Two of these plates, one each side, join a saw cart's rear axle to the frame above it. One design should serve both sides. All positions are in side view from the axle's centre, forward and up.

- Axle: 25 mm bar, welded in, 100 mm above the ground.
- Frame: the sloping underside of a sheet tray runs from 8 forward, 141 up to 151 forward, 251 up. On one side the frame's spine continues square to that line, down to 245 forward, 128 up.
- A 140 mm long skid plate joins the two pieces. It starts 189 forward, 6 down and falls 20 degrees toward the rear.
- Load: up to 1,300 N from the axle on one piece, with side loads on rough ground.
- The frame pitches 12 degrees forward in use; stay 25 mm off the ground.
- Slurry and hosing down. 4,000 a year.

All the joints lie in one plane, so a flat profile reaches them without a bend, and the same blank serves left and right. It is 3 mm S235, laser cut, welded and powder coated.

The top edge follows the tray's underside and turns the corner for 24 mm along the spine, so on that side the load also passes straight into the tube. The lower front edge follows the skid, which ties the pair into a box against side loads.

The axle hole is 25.4 mm, enough to slide the bar through before welding. At 1,300 N the bar presses on it with 1,300 / (25 x 3), or 17 MPa.

Most of the middle carries little, so a five-sided window takes it out. Strips of about 42 mm remain in front and behind, and at least 20 mm under the tray. The window's corners have radii of 12 to 18 mm. The lowest corner is rounded to 20 mm and stays over 30 mm off the ground when the frame pitches.

The model, in CadQuery:

```python
"""Cheek, in side view. The origin is on the ground below the axle's centre; x runs to the rear, so forward is negative, and y runs up."""

from math import cos, radians, sin
import cadquery as cq

SPINE_SLOPE = 52.5
FRAME = (-151, 351)
TRAY_D = 180
CHEEK_T = 3
SKID_FRONT, SKID_SLOPE, SKID_L = (-189, 94), -20, 140
WHEEL_D = 200
AXLE_D = 25
REAR_AXLE = (0, WHEEL_D / 2)


def polar(r, angle, about=(0, 0)):
    return about[0] + r * cos(radians(angle)), about[1] + r * sin(radians(angle))


def seen(frame, point):
    """A side-view point of the sloping frame, in the world."""
    x, y = polar(point[0], SPINE_SLOPE, frame)
    return polar(point[1], SPINE_SLOPE + 90, (x, y))


def plate(corners, thickness):
    """A flat piece with (x, y, radius) corners, anticlockwise."""
    piece = cq.Workplane("XY").polyline([c[:2] for c in corners]).close().extrude(thickness)
    for x, y, *radius in corners:
        if radius:
            corner = cq.selectors.NearestToPointSelector((x, y, thickness / 2))
            piece = piece.edges("|Z").edges(corner).fillet(radius[0])
    return piece


corners = [(*SKID_FRONT, 2), (*polar(SKID_L + 12, SKID_SLOPE, SKID_FRONT), 20), (24, 80, 20), (24, 112, 15), (4, 135, 20), (4, 224, 5),
           seen(FRAME, (0, -TRAY_D)), seen(FRAME, (0, 0)), (*seen(FRAME, (-24, 0)), 10)]
window = [(-141, 146, 12), (-101, 128, 18), (-39, 172, 12), (-38, 238, 14), (-126, 303, 16)]

axle_hole = cq.Workplane("XY").center(*REAR_AXLE).circle((AXLE_D + 0.4) / 2).extrude(CHEEK_T)
cheek = plate(corners, CHEEK_T).cut(axle_hole).cut(plate(window, CHEEK_T))

result = cheek
```
